A pull cord of 1.5 mm ends on the front of the wearer's thigh at a ratchet dial, and this base ties dial and cord to the cloth of a thigh wrap against a pull of up to 312 N. Taking the dial's axis and the cloth's surface as datum, the dial is 30 mm across and 8 mm high, has three M3 threads 5.5 mm deep on an 18 mm circle, one of them toward the hip, and takes in the cord at its underside, 6 mm above the cloth; the cord comes from the hip and shifts a little sideways with each stride. The cloth has a 26 mm opening on the dial's axis for reaching screws from behind, sweat and daily handling are normal, and ten are needed a year.

The base must spread one strong pull over cloth and keep the cord from chafing. It is printed solid in PETG, flat on its back.

The plate is 44 x 50 x 2.5 mm. It is sewn on through a 4 mm hole in each corner, where bosses raise the thickness to 4 mm. The peak pull puts 78 N on each hole, about 5 MPa.

A 28 mm boss lifts the dial 6 mm, level with the cord. The cord's middle runs at 6 mm, so on a plain boss its lower 0.75 mm would meet the sharp rim and chafe there. The boss's top therefore has a half-round groove for the cord, 2.5 mm wide, 1.25 mm deep and 2.5 mm long from the rim on the hip side, which leaves 0.5 mm under the cord. The groove's mouth is rounded like the guide's, and it ends 0.8 mm short of the screw hole there. Three screws enter from the cloth side, countersunk so that nothing presses on the thigh, and the opening in the cloth gives access to them.

Toward the hip stands a 20 x 8 mm guide block, 10 mm high, with a 2.5 mm hole at the cord's height. Its mouth is flared with a 1.5 mm radius, so the cord bends over a round edge when it shifts. The block ends 3 mm short of the dial.

The part in build123d (millimetres):

```python
"""Tendon anchor. Sewn to the wrap through its corner holes; the tendon passes the guide and winds onto the dial.
The origin is the middle of the plate's back, on the cloth; y points to the hip, and the dial's axis lies at y = -2."""

import math
from build123d import *

ANCHOR = (44, 50, 2.5)
ANCHOR_BOSS = (28, 6)
TENDON_LIFT = 6
DIAL_AT = (0, -2)
DIAL_PCD = 18
TENDON_HOLE = 2.5
GUIDE_FLARE = 1.5
GROOVE_L = 2.5  # from the boss's rim; ends 0.8 short of the screw hole
CLEAR = {2: 2.4, 2.2: 2.6, 2.9: 3.3, 3: 3.4, 4: 4.5, 10: 10.5}
SINK = 2.24
BACK = (0, 1, 0)
UP = (0, 0, 1)
DOWN = (0, 0, -1)
ABOVE, BELOW = (Align.CENTER, Align.CENTER, Align.MIN), (Align.CENTER, Align.CENTER, Align.MAX)


def at(point, way):
    return Location(Plane(point, z_dir=way))


def on_z(z, spots, shift=(0, 0)):
    return [(x + shift[0], y + shift[1], z) for x, y in spots]


def ring(pcd, count, start=0):
    return [(pcd / 2 * math.cos(a := math.radians(start + k * 360 / count)), pcd / 2 * math.sin(a)) for k in range(count)]


def corners(size, inset):
    return [(a * (size[0] / 2 - inset), b * (size[1] / 2 - inset)) for a in (-1, 1) for b in (-1, 1)]


DIAL_SCREWS = ring(DIAL_PCD, 3, 90)


def boss(points, way, d, height):
    with Locations(*(at(p, way) for p in points)):
        Cylinder(d / 2, height, align=ABOVE)


def drill(points, way, d, depth):
    with Locations(*(at(p, way) for p in points)):
        Cylinder(d / 2, depth, align=BELOW, mode=Mode.SUBTRACT)


def countersink(points, way, d, depth):
    drill(points, way, CLEAR[d], depth)
    with Locations(*(at(p, way) for p in points)):
        Cone(d / 2, d * SINK / 2, d * (SINK - 1) / 2, align=BELOW, mode=Mode.SUBTRACT)


def flare(place, d, radius):
    """The rounded mouth of a hole; z looks out of it."""
    revolve(outline(Plane(place * Plane.XZ.location), [(0, 1), (d / 2 + radius + 0.1, 1), (d / 2 + radius + 0.1, 0), (d / 2, 0, radius), (d / 2, -radius - 0.1), (0, -radius - 0.1)]), Axis(place), mode=Mode.SUBTRACT)


def outline(plane, points):
    """A polygon of (u, v) corners, or (u, v, radius) where they are rounded."""
    with BuildSketch(plane) as sketch:
        Polygon(*(p[:2] for p in points), align=None)
        for p in points:
            if len(p) > 2:
                fillet(sketch.vertices().sort_by_distance(p[:2])[0], p[2])
    return sketch.sketch


def panel(plane, width, height, radius, centre=(0, 0)):
    with BuildSketch(plane) as sketch:
        with Locations(centre):
            RectangleRounded(width, height, radius)
    return sketch.sketch


(w, h, t), (d, high) = ANCHOR, ANCHOR_BOSS
with BuildPart() as anchor:
    extrude(panel(Plane.XY, w, h, 6), t)
    boss([(*DIAL_AT, 0)], UP, d, high)
    extrude(panel(Plane.XY, 20, 8, 2, (0, h / 2 - 5)), TENDON_LIFT + 4)
    boss(on_z(0, corners((w, h), 6)), UP, 9, t + 1.5)
    drill(on_z(t + 1.5, corners((w, h), 6)), UP, 4, t + 1.5)
    # The guide's hole runs on as a half-round groove in the boss's top; both mouths are rounded, the groove's from 0.1 outside the rim
    rim = DIAL_AT[1] + d / 2
    drill([(0, h / 2, TENDON_LIFT)], BACK, TENDON_HOLE, h / 2 - rim + GROOVE_L)
    for y in (h / 2 - 1, rim + 0.1):
        flare(at((0, y, TENDON_LIFT), BACK), TENDON_HOLE, GUIDE_FLARE)
    countersink(on_z(0, DIAL_SCREWS, DIAL_AT), DOWN, 3, high)

result = anchor.part
```
